Please design the arm that holds one motor of a racing quadcopter, front right and rear left. Datum: frame centre, X outward along the arm, Y to its left seen from above, in mm.

The motor axis is at (130, 0). The motor sits on top, held from below by four M3 screws, 90° apart, on circles of 16 or 19. Its shaft clip needs a 9 opening. The root lies between two plates. M3 clamp screws pass at (10.0, −0.3) and (31.5, −1.0), and a board screw, also M3, at (21.4, 2.4). Neighbouring roots meet this one along lines through the datum at +51.5° and −38.5°, and should brace it in a crash. A screw head 5.7 across sits at (34.4, 16.7).

Thrust is 10 N upward, and the motor may rise 1 mm. Weight limit 27 g. Motor leads cross the edges. No carbon or glass fibre. 6,000 a year.

Stiffness and weight pull against each other here. Phenolic laminate would need nearly 7 mm of thickness to hold 1 mm of rise. Aluminium does it at 4 mm, and 7075-T6 yields later in a crash than 6061. The arm is routed from sheet.

Solid, it would weigh 32 g. A pocket 3 mm deep in the underside brings it to 24 g. The pocket widens toward the motor, where the bending moment is small, and stops at x 118, 2.4 mm short of the motor screws' heads. The arm then bends 0.65 mm at 10 N from the outer clamp screw.

The root is 24.8 mm wide and passes the neighbouring screw head. Its pointed end has two faces along the given lines, set back 0.05 mm each. The waist is 18 mm, and the pad widens to 30 mm round four radial slots that take both screw circles. The upper edges have a 1.2 mm chamfer for the leads.

The part in CadQuery (millimetres):

```python
"""Arm. Front right and rear left."""

import math
import cadquery as cq

ARM_T = 4
M3_CLEAR = 3.2
MOTOR_R = 130
ARM_ANGLE = 38.5  # from the cross axis
ARM_CHAMFER = 1.2
ARM_EDGE = 0.3  # breaks the lower edge, and leads the screws into the root holes
ROOT_HALF_W = 12.4
ROOT_GAP = 0.1  # between neighbouring roots
ROOT_CORNER = 2
ARM_FLANK = [(24, ROOT_HALF_W, 20), (55, 9, 150), (109, 9, 80), (MOTOR_R + 1, 16.3, 15)]
ARM_TIP = (159, 0, 6.2)
SHAFT_HOLE_D = 9
TIP_HOLE_D, TIP_HOLE_OUT = 7.5, 13.5
MOTOR_SLOT_IN, MOTOR_SLOT_OUT = 8, 10  # radii; they take the 16 x 19 M3 pattern of 22xx and 23xx motors
MOTOR_SLOT_ANGLE = 45
POCKET = [(40, 3.3, 3.1), (100, 7, 60), (118, 9.5, 3.5)]
POCKET_DEPTH = 3
CLAMP_HOLES = [(8, 6), (25.3, 18.8)]
STACK_PITCH = 30.5  # the 30.5 x 30.5 M3 pattern of 36 mm flight controllers and power boards
STACK_HOLE = (STACK_PITCH / 2, STACK_PITCH / 2)


def rounded(corners):
    """The face within corners (x, y, radius)."""
    points = [(x, y) for x, y, _ in corners]
    face = cq.Sketch().polygon(points + points[:1])
    for x, y, radius in corners:
        if radius:
            face = face.vertices(cq.selectors.NearestToPointSelector((x, y, 0))).fillet(radius).reset()
    return face


def both_flanks(half):
    """Corners above the X axis, continued below it."""
    return half + [(x, -y, r) for x, y, r in half[::-1] if y]


angle = math.radians(ARM_ANGLE)


def on_arm(x, y):
    """A point of the frame, in the front right arm's own coordinates."""
    return (x * math.cos(angle) + y * math.sin(angle),
            y * math.cos(angle) - x * math.sin(angle))


ROOT_HOLES = [on_arm(*point) for point in (*CLAMP_HOLES, STACK_HOLE)]

x, y = on_arm(ROOT_GAP / 2, ROOT_GAP / 2)
# The root's two faces lie along the frame's centre lines and brace the neighbours
root = [(x + (ROOT_HALF_W - y) * math.tan(angle), ROOT_HALF_W, ROOT_CORNER), (x, y, ROOT_CORNER),
        (x + (ROOT_HALF_W + y) / math.tan(angle), -ROOT_HALF_W, ROOT_CORNER)]
arm = (
    cq.Workplane("XY")
    .placeSketch(rounded(root[::-1] + both_flanks([*ARM_FLANK, ARM_TIP])))
    .extrude(ARM_T)
    .faces(">Z").edges().chamfer(ARM_CHAMFER)
    .faces("<Z").edges().chamfer(ARM_EDGE)
)
pocket = cq.Workplane("XY").placeSketch(rounded(both_flanks(POCKET))).extrude(POCKET_DEPTH)
motor_holes = (
    cq.Workplane("XY", origin=(MOTOR_R, 0, 0))
    .circle(SHAFT_HOLE_D / 2)
    .moveTo(TIP_HOLE_OUT, 0)
    .circle(TIP_HOLE_D / 2)
    .polarArray((MOTOR_SLOT_IN + MOTOR_SLOT_OUT) / 2, MOTOR_SLOT_ANGLE, 360, 4)
    .slot2D(MOTOR_SLOT_OUT - MOTOR_SLOT_IN + M3_CLEAR, M3_CLEAR)
    .extrude(ARM_T)
)
arm = (
    arm.cut(pocket)
    .cut(motor_holes)
    .faces(">Z").workplane(origin=(0, 0, ARM_T))
    .pushPoints(ROOT_HOLES)
    .cskHole(M3_CLEAR, M3_CLEAR + 2 * ARM_EDGE, 90)
)

result = arm
```
